Wanted: the carrier that holds a belt motor in a robot's cast upper arm and lets a fitter tighten the belt by moving the motor 1 mm either way.

Datum: the motor's shaft, with x pointing away from the driven pulley, 112.4 mm off. The motor has a 60 mm square face, a 50 mm pilot, 3 high, and four M4 clearance holes on a 70 mm circle, on the diagonals. Its 6 mm flange takes M4 × 10 screws from behind.

The arm offers three pads level with the motor's face, with M4 threads at (−10, ±36) and (−42, 0). The side pads are 12 mm spot faces cut close to the cast wall, so room is short there. The motor hangs in a window 64.4 mm square. The belt pulls up to 150 N. 400 a year.

Motor face and pads are level, so a flat plate laid over both does the job. It is 4 mm S235, laser cut, tapped in a jig and zinc plated. The M4 × 10 motor screws pass the 6 mm flange and end flush in its threads. A 50.3 mm hole centres the motor on its pilot.

Three slots, 4.5 mm wide, run along the belt's pull and give 1 mm each way. Three M4 screws at about 3 kN hold 3 × 3,000 × 0.15 = 1,350 N by friction, nine times the belt's pull.

The side ears are the tight spot. They follow their slots at a radius of 4.7 mm, which leaves a 2.45 mm web and keeps them off the cast wall over the whole travel. I estimate 0.5 mm at the closest point, to be checked on the first castings. On the side away from the driven pulley, the outline is hollowed between these ears and the body.

The part in build123d (millimetres):

```python
"""J3 motor plate."""

import math
from typing import NamedTuple
from build123d import *

ELBOW_OFFSET = 15
FOREARM_LENGTH = 300
RIGHT, LEFT, AHEAD, BACK, ABOVE, BELOW = (0, 0, 1), (0, 0, -1), (1, 0, 0), (-1, 0, 0), (0, 1, 0), (0, -1, 0)
UP = RIGHT


def polar(radius, angle):
    return radius * math.cos(math.radians(angle)), radius * math.sin(math.radians(angle))


def frame(origin, z_dir, x_dir=None):
    return Plane(origin, x_dir or (ABOVE if abs(z_dir[0]) else AHEAD), z_dir).location


STOCK = 1.5
LEAD_IN = 0.5
PITCH, FINE_PITCH = {3: 0.5, 4: 0.7, 5: 0.8, 6: 1}, 1
CLEAR = {3: 3.4, 4: 4.5, 5: 5.5, 6: 6.6}
DRILL_POINT = 140


class Gear(NamedTuple):
    """A strain wave unit with its own crossed roller bearing. z runs from its seat toward the output."""
    name: str
    ratio: int
    rated: float
    peak: float
    grams: tuple  # housing, output, input
    cup: float  # the flexspline's pitch diameter
    flange: tuple  # diameter, from z, to z
    bolts: tuple  # circle, count, thread
    heads: float  # z of the seats of these screws
    body: tuple  # diameter, from z, to z
    output: tuple  # diameter, z of its face
    output_bolts: tuple  # circle, count, thread, depth
    dowel: float  # x of the pin that clocks the link on the output
    input: tuple  # diameter, z of its face, bolt circle, bore
    spigot: float = 0  # on the output; without one, the output's rim centres the link


GEARS = {
    "J1": Gear("hollow unit 20", 100, 40, 82, (940, 175, 219), 50.8, (95, 0, 8), (84, 12, 3), 8, (74, -25.5, 16), (62, 19), (46, 8, 4, 6), -23, (34, -31.5, 27.5, 21)),
    "J2": Gear("cup unit 25", 120, 67, 157, (335, 375, 255), 63.5, (90, -6, 0), (92, 16, 3), -6, (74, -13, 32), (60, 33), (48, 8, 5, 9), -24, (34, -16, 27.5, 0), 30),
    "J3": Gear("cup unit 20", 80, 34, 74, (260, 200, 140), 50.8, (76, -6, 0), (78, 8, 3), -6, (62, -12, 27), (48, 27.5), (38, 8, 4, 7.2), -19, (34, -15, 27.5, 0), 26),
    "J4": Gear("hollow unit 14", 80, 7.8, 23, (505, 84, 110), 35.6, (74, 0, 7), (64, 8, 3), 7, (54, -26, 16), (45, 19), (34, 8, 3, 4.5), -17, (27, -32.5, 20.5, 14)),
    "J5": Gear("flat unit 17", 80, 15, 29, (50, 90, 55), 43.2, (60, -6.5, 0), (54, 8, 3), -6.5, (48, -9, 11), (38, 12), (29, 8, 3, 5.2), -10.5, (27, -10.5, 20.5, 0), 14),
    "J6": Gear("unit 11 with motor flange", 50, 3.5, 8.3, (230, 75, 25), 28, (62, 0, 5), (52, 8, 3), 5, (45, -25, 7.5), (30, 10), (13, 6, 3, 5), -12.5, (13, -25.5, 0, 8)),
}


class Motor(NamedTuple):
    """An AC servo motor with brake and absolute encoder. Its face lies on z = 0, its shaft points to +z."""
    watts: int
    torque: float
    brake: float
    grams: tuple  # stator, rotor, brake, encoder
    side: float
    lengths: tuple  # flange, stator with flange, brake, encoder
    pilot: tuple  # diameter, height
    bolts: tuple  # circle, thread
    shaft: tuple  # diameter, length
    encoder: float


M200 = Motor(200, 0.64, 1.3, (510, 180, 340, 70), 60, (6, 49, 26, 22), (50, 3), (70, 4), (14, 20), 44)
M50 = Motor(50, 0.16, 0.16, (240, 60, 160, 40), 38, (5, 41, 25, 16), (30, 2.5), (45, 3), (8, 18), 30)
KEY_Z = 13


class Belt(NamedTuple):
    """An HTD belt stage: the teeth of both pulleys, and the tooth form."""
    pitch: int
    width: int
    teeth: tuple  # on the motor, on the gear
    cord: float  # from the pitch line to the pulley's tips
    back: float
    groove: tuple  # of the pulley: radius, depth, tip radius
    tooth: tuple  # of the belt: radius, height, root radius


HTD5 = Belt(5, 9, (24, 30), 0.57, 1.1, (1.6, 2.16, 0.48), (1.49, 2.06, 0.43))
HTD3 = Belt(3, 6, (26, 34), 0.38, 0.8, (0.95, 1.28, 0.3), (0.87, 1.17, 0.25))
BELTS = {"J1": (HTD5, 55), "J2": (HTD5, 74), "J3": (HTD5, 72), "J4": (HTD3, 52), "J5": (HTD3, 92)}
BELT_PLANE = {HTD5: 3.5, HTD3: 3.3}  # from a gear's input face to the middle of its belt


def pitch_radius(belt, teeth):
    return teeth * belt.pitch / (2 * math.pi)


def centres(joint):
    """The distance between the pulleys at which the joint's belt is taut."""
    belt, teeth = BELTS[joint]
    small, large = (pitch_radius(belt, n) for n in belt.teeth)
    free = teeth * belt.pitch - math.pi * (small + large)
    return (free + math.sqrt(free ** 2 - 8 * (large - small) ** 2)) / 4


def both_sides(half):
    return [*half, *((x, -y, r) for x, y, r in reversed(half))]


J1_SEAT = 154
MOTOR_SEAT = 53.5


class Clip(NamedTuple):
    """A nylon P-clip. The harness is wrapped in rubber tape where one grips it."""
    d: float
    width: float
    band: float
    thread: int
    reach: float  # from the bundle's middle to the screw
    hole: float
    washer: tuple  # ISO 7089: diameter, thickness

    @property
    def height(self):
        return self.d / 2 + self.band


SMALL_CLIP = Clip(12, 10, 1.2, 4, 14, 4.4, (9, 0.8))
J2_MOTOR_Y = -110.5
J3_MOTOR_X = -2
J4_MOTOR_X = 20
J4_MOTOR_Z = 6.5
ELBOW_LOOP, ELBOW_POST = ((34, 20), (13, -5)), 60  # y and z of the harness's turn under the cap; from the J4 plate to its clip
FOREARM_RIM = 35
J6_MOTOR_X = 30
MOTORS = {"J1": M200, "J2": M200, "J3": M200, "J4": M50, "J5": M50, "J6": M50}
MOTOR_AT = {
    "J1": Pos(-centres("J1"), 0, J1_SEAT + GEARS["J1"].input[1] - BELT_PLANE[HTD5] - KEY_Z),
    "J2": frame((-math.sqrt(centres("J2") ** 2 - J2_MOTOR_Y ** 2), J2_MOTOR_Y, -MOTOR_SEAT), LEFT),
    "J3": frame((J3_MOTOR_X, -math.sqrt(centres("J3") ** 2 - J3_MOTOR_X ** 2), -MOTOR_SEAT), LEFT, BELOW),
    "J4": frame((J4_MOTOR_X, ELBOW_OFFSET - math.sqrt(centres("J4") ** 2 - J4_MOTOR_Z ** 2), J4_MOTOR_Z), AHEAD),
    "J5": frame((FOREARM_LENGTH - centres("J5"), 0, -FOREARM_RIM), LEFT, BACK),
    "J6": frame((J6_MOTOR_X, 0, 0), AHEAD, RIGHT),
}


class Plate(NamedTuple):
    """A motor plate, in its motor's frame. It slides in its slots to tighten the belt."""
    thickness: int
    thread: int
    outline: list
    slots: list
    angle: float
    hangs: bool  # its pads lie on the shaft's side


PLATES = {
    "J1": Plate(4, 4, both_sides([(25, 25, 5), (20.5, 37, 5), (-12.5, 37, 5), (-25, 25, 5)]), [(x, y) for x in (-10, 18) for y in (-37, 37)], 0, True),
    "J2": Plate(4, 4, [(39, 20, 7), (25, 25, 5), (-25, 25, 5), (-25, -25, 5), (15, -42, 7), (39, -18, 7)], [(39, 20), (39, -18), (15, -42)], -70, False),
    "J3": Plate(4, 4, both_sides([(25, 25, 5), (6.5, 38, -8), (-9, 36, 4.7), (-11, 36, 4.7), (-25, 25, 5), (-43, 1, 6)]), [(-10, 36), (-10, -36), (-42, 0)], 0, False),
    "J4": Plate(3, 3, [(52, -17, 4.7), (52, 10, 4.7), (30, 15.3, 4.2), (-16, 15.5, 4), (-16, -15.5, 4), (33, -24.3, -5)], [(51.5, -17), (51.5, 10), (30, 15.3)], 0, True),
    "J5": Plate(3, 3, both_sides([(28, 14, 5), (16, 16, 4), (-16, 16, 4), (-33, 1, 4.5)]), [(27, 14), (27, -14), (-32, 0)], 0, False),
}
SLOT_TRAVEL = 2
HARNESS_SLOT = 19  # in the J4 plate; it is open to the side, so that the motor comes out past the harness


def blend(a, b, radius):
    """The round of this radius that touches the rounds a and b."""
    span, p, q = math.dist(a[:2], b[:2]), abs(radius - a[2]), abs(radius - b[2])
    along = (p * p - q * q + span * span) / (2 * span)
    aside = math.copysign(math.sqrt(p * p - along * along), radius)
    ux, uy = (b[0] - a[0]) / span, (b[1] - a[1]) / span
    return a[0] + ux * along - uy * aside, a[1] + uy * along + ux * aside, radius


def outline(rounds, inset=0.0, z=0.0):
    """The taut line round these rounds: arcs, and the tangents between them."""
    rounds = [c if isinstance(c, tuple) else blend(rounds[k - 1], rounds[(k + 1) % len(rounds)], c) for k, c in enumerate(rounds)]
    rounds = [(Vector(x, y, z), r - inset) for x, y, r in rounds]
    if len(rounds) == 1:
        return Wire.make_circle(rounds[0][1], Plane(rounds[0][0]))
    pairs, normals, edges = list(zip(rounds, rounds[1:] + rounds[:1])), [], []
    for (a, ra), (b, rb) in pairs:
        way, s = (b - a).normalized(), (ra - rb) / (b - a).length
        normals.append(way * s + Vector(way.Y, -way.X) * (math.sqrt(1 - s * s) if abs(s) < 1 - 1e-9 else 0))
    for k, ((a, ra), (b, rb)) in enumerate(pairs):
        before, after = normals[k - 1], normals[k]
        edges.append(Edge.make_tangent_arc(a + before * ra, Vector(-before.Y, before.X), a + after * ra))
        if (a + after * ra - b - after * rb).length > 1e-5:
            edges.append(Edge.make_line(a + after * ra, b + after * rb))
    return Wire(edges)


def turned(profile):
    """The solid of revolution about z of these (radius, z) corners."""
    with BuildPart() as solid:
        with BuildSketch(Plane.XZ):
            Polygon(*profile, align=None)
        revolve(axis=Axis.Z)
    return solid.part


def ring(place, circle, count, z=0.0, start=None):
    """The points of a bolt circle on a frame's plane; the first lies half a step off its x."""
    start = 180 / count if start is None else start
    return [(place * Pos(*polar(circle / 2, start + k * 360 / count), z)).position for k in range(count)]


class Cut(NamedTuple):
    """Round features of one kind and size. They start at the points and run against "out", the way to the spindle."""
    label: str
    kind: str  # drill, tap, ream, bore (H7, with a lead-in), seat (a flat floor at the points, cleared "depth" above them), or spot (a seat that only a long flat drill reaches)
    d: float
    depth: float
    points: list
    out: tuple
    through: bool = False
    cored: float = 0  # the hole that is there already
    sink: float = 0  # countersink
    jig: bool = False  # too deep in the piece for the mill's chuck
    fine: bool = False  # its thread

    @property
    def pitch(self):
        return FINE_PITCH if self.fine else PITCH.get(self.d, 0)


def drill_size(cut):
    return {"tap": cut.d - cut.pitch, "ream": cut.d - 0.2}.get(cut.kind, cut.d)


def full_depth(cut):
    """How deep the tool that gives the size goes."""
    return cut.depth + cut.through * (2.2 * cut.pitch if cut.kind == "tap" else 0.6)


def drill_depth(cut):
    return full_depth(cut) + {"tap": 3 * cut.pitch * (not cut.through), "ream": 1}.get(cut.kind, 0)


def drill_tip(d):
    return d / 2 / math.tan(math.radians(DRILL_POINT / 2))


def cutters(cuts):
    """What these features take away."""
    solids = []
    for cut in cuts:
        r, pilot, deep = cut.d / 2, drill_size(cut) / 2, drill_depth(cut)
        if cut.kind in ("seat", "spot"):
            side = [(r, cut.depth), (r, 0), (0, 0)]
        elif cut.kind == "bore":
            side = [(r + LEAD_IN, 0.1), (r + LEAD_IN, 0), (r, -LEAD_IN), (r, -full_depth(cut)), (0, -full_depth(cut))]
        else:
            mouth = [(cut.sink / 2, 0.1), (cut.sink / 2, 0), (r, r - cut.sink / 2)] if cut.sink else [(r, STOCK)]
            rest = [(pilot, -full_depth(cut)), (pilot, -deep)] if deep > full_depth(cut) else []
            side = [*mouth, (r, -full_depth(cut)), *rest, (0, -deep - drill_tip(2 * pilot))]
        tool = turned([(0, side[0][1]), *side])
        solids += [frame(p, cut.out) * tool for p in cut.points]
    return solids


LOOP_ENDS = [Vector(J4_MOTOR_X - ELBOW_POST, *p) for p in ELBOW_LOOP]
TO_LOOP = Vector(AHEAD).cross(LOOP_ENDS[0] - LOOP_ENDS[1]).normalized()  # from the elbow's clip screw to the harness
ELBOW_CLIP_SCREW = (LOOP_ENDS[0] + LOOP_ENDS[1]) / 2 - TO_LOOP * SMALL_CLIP.reach


def plate_cuts(joint):
    circle, m = MOTORS[joint].bolts
    thickness, post = PLATES[joint].thickness, (MOTOR_AT["J4"].inverse() * Pos(ELBOW_CLIP_SCREW)).position
    cuts = [Cut("Motor screws", "tap", m, thickness, ring(Location(), circle, 4, thickness), UP, True, jig=True)]
    return cuts + [Cut("Standoff", "tap", SMALL_CLIP.thread, thickness, [Vector(post.X, post.Y, thickness)], UP, True, jig=True)] * (joint == "J4")


def plate_sketch(joint):
    plate = PLATES[joint]
    with BuildSketch() as flat:
        add(Face(outline(plate.outline)))
        Circle(MOTORS[joint].pilot[0] / 2 + 0.15, mode=Mode.SUBTRACT)
        with Locations(*plate.slots):
            SlotCenterToCenter(SLOT_TRAVEL, CLEAR[plate.thread], rotation=plate.angle, mode=Mode.SUBTRACT)
        if joint == "J4":  # the harness passes here
            with Locations((ELBOW_OFFSET - MOTOR_AT[joint].position.Y, -J4_MOTOR_Z - HARNESS_SLOT)):
                SlotCenterToCenter(2 * HARNESS_SLOT, HARNESS_SLOT, rotation=90, mode=Mode.SUBTRACT)
    return flat.sketch


joint = "J3"

with BuildPart() as plate:
    extrude(plate_sketch(joint), amount=PLATES[joint].thickness)
    add(cutters(plate_cuts(joint)), mode=Mode.SUBTRACT)

result = plate.part
```
